- Fixed part of an outer-rotor drone motor: holds stator and bearings, and bolts to the arm.
- Datum: motor axis, z 0 on the arm's seat, 0° outboard.
- Arm: seat 2.5 thick with a 12.2 hole; M3 screws come from below and reach z 3.5, at radius 9.5 (45°, 225°) and 12.5 (135°, 315°).
- Three 1.7 mm leads pass down at 180°, radius 13.2, pitch 3.6.
- Stator: bore 12.04, from z 9 to 16; the links between its coils reach down to z 4.5.
- Two 684 bearings (9 outside, 4 wide) at z -1 to 3 and 13 to 17, bonded in.
- A lamp lens leaves radius 17.3 free. Rotor-to-stator gap: about 0.5.
- Torque 0.2 N m, thrust 12.5 N; the winding's heat leaves through this part and the air.
- 4,000 a year.

A rotor gap of about 0.5 mm leaves little room for eccentricity, so tube, seats and pilot are turned. 6061 machines cleanly and carries heat from the stator to the foot.

A 12 mm tube holds the stator outside and the bearings inside. Its bearing seats are 9.02 mm, with room for retaining compound, which leaves a 1.5 mm wall. A 7.8 mm bore between them forms both shoulders. The upper seat is cut with the tube. The part is then held on that tube in a collet for the lower seat and the pilot, which keeps the two ends in line.

A 14 mm step stops the stator at z 9. The foot is 34 mm across and 4 mm thick, enough for the 3.5 mm of screw that enters it. Four milled scallops open its rim. One passes the leads, and the two at the sides let in air.

CAD program (CadQuery, mm):

```python
"""Motor base."""

import math
import cadquery as cq

EDGE = 0.3
BASE_D, BASE_T, BASE_PILOT, TUBE_D, TUBE_TOP = 34, 4, 1, 12, 17
BASE_HOLES = [(r * math.cos(math.radians(a)), r * math.sin(math.radians(a))) for r, a in ((9.5, 45), (12.5, 135), (9.5, 225), (12.5, 315))]  # M3 on 19 x 25
SCALLOP_R, SCALLOP_D = 14.5, 9.6
BEARING_D = 9
BEARING_W = 4
BASE_BORE = 7.8
BEARING_SEAT = BEARING_D + 0.02  # with room for retaining compound
STATOR_Z = 9


def turned(points):
    """An outline (radius, z) turned about z."""
    return cq.Workplane("XZ").polyline(points).close().revolve(360, (0, 0, 0), (0, 1, 0))


r, tube, seat, bore, c = BASE_D / 2, TUBE_D / 2, BEARING_SEAT / 2, BASE_BORE / 2, EDGE
low, high = BEARING_W - BASE_PILOT, TUBE_TOP - BEARING_W
base = turned([(seat + c, -BASE_PILOT), (tube - c, -BASE_PILOT), (tube, c - BASE_PILOT), (tube, 0), (r - c, 0), (r, c), (r, BASE_T - c), (r - c, BASE_T),
               (tube + 1, BASE_T), (tube + 1, STATOR_Z), (tube, STATOR_Z), (tube, TUBE_TOP - c), (tube - c, TUBE_TOP), (seat + c, TUBE_TOP), (seat, TUBE_TOP - c),
               (seat, high), (bore, high), (bore, low), (seat, low), (seat, c - BASE_PILOT)])
scallops = cq.Workplane("XY").polarArray(SCALLOP_R, 0, 360, 4).circle(SCALLOP_D / 2).extrude(BASE_T)
holes = cq.Workplane("XY").pushPoints(BASE_HOLES).circle(3 / 2).extrude(BASE_T)

result = base.cut(scallops).cut(holes)
```
